When a robot's tool flange is turned to its roll zero, a fitter compares a line on the flange's rim with this part and must judge the angle to 1°. The rim has a radius of 80 mm about the roll axis. Round it lies a fixed steel ring whose flat front face runs from 81 to 92.5 mm radius, and this part is glued to that face. The rim stands 16 mm forward of the ring and turns past without touching. There is no load, only dust, splashes and wiping. 1,500 wrists a year carry one each.

The marks must come as close to the rim's line as they can, so the plate's inner edge lies at 81.5 mm radius, 1.5 mm from the rim. From there it is 10 mm long and 16 mm wide. Its outer corners reach 91.9 mm, still on the flat of the ring.

Nine marks, from −4° to +4°, start at that edge. At 81.5 mm a degree is 1.4 mm, wide enough to read by eye without a vernier. The zero mark is 8 mm long and the others 5 mm. The marks run parallel, which over 4° differs little from true radial lines and keeps the engraving simple.

The plate is 1 mm aluminium 5052, engraved 0.3 mm deep so that wiping doesn't remove the marks. It is then cut out and tumbled to take off the burrs.

The part in build123d (millimetres):

```python
"""Roll zero scale.

The origin lies on the ring's face, in the middle of the plate's inner edge, ROLL_MARK_R from the roll axis.
X points away from that axis, and Z forward.
"""

import math
from build123d import *

SCALE_H = 10
SCALE_T = 1
ROLL_MARK_R = 81.5
ROLL_MARK_W = 16
ROLL_MARK_TICKS = range(-4, 5)
TICK_L, ZERO_TICK_L, TICK_W, TICK_DEPTH = 5, 8, 0.15, 0.3


def roll_ticks():
    """Place across the plate, and length."""
    return [(ROLL_MARK_R * math.tan(math.radians(angle)), TICK_L if angle else ZERO_TICK_L) for angle in ROLL_MARK_TICKS]


with BuildPart() as plate:
    Box(SCALE_H, ROLL_MARK_W, SCALE_T, align=(Align.MIN, Align.CENTER, Align.MIN))
    for y, length in roll_ticks():
        with Locations((0, y, SCALE_T)):
            Box(2 * length, TICK_W, 2 * TICK_DEPTH, mode=Mode.SUBTRACT)

result = plate.part
```
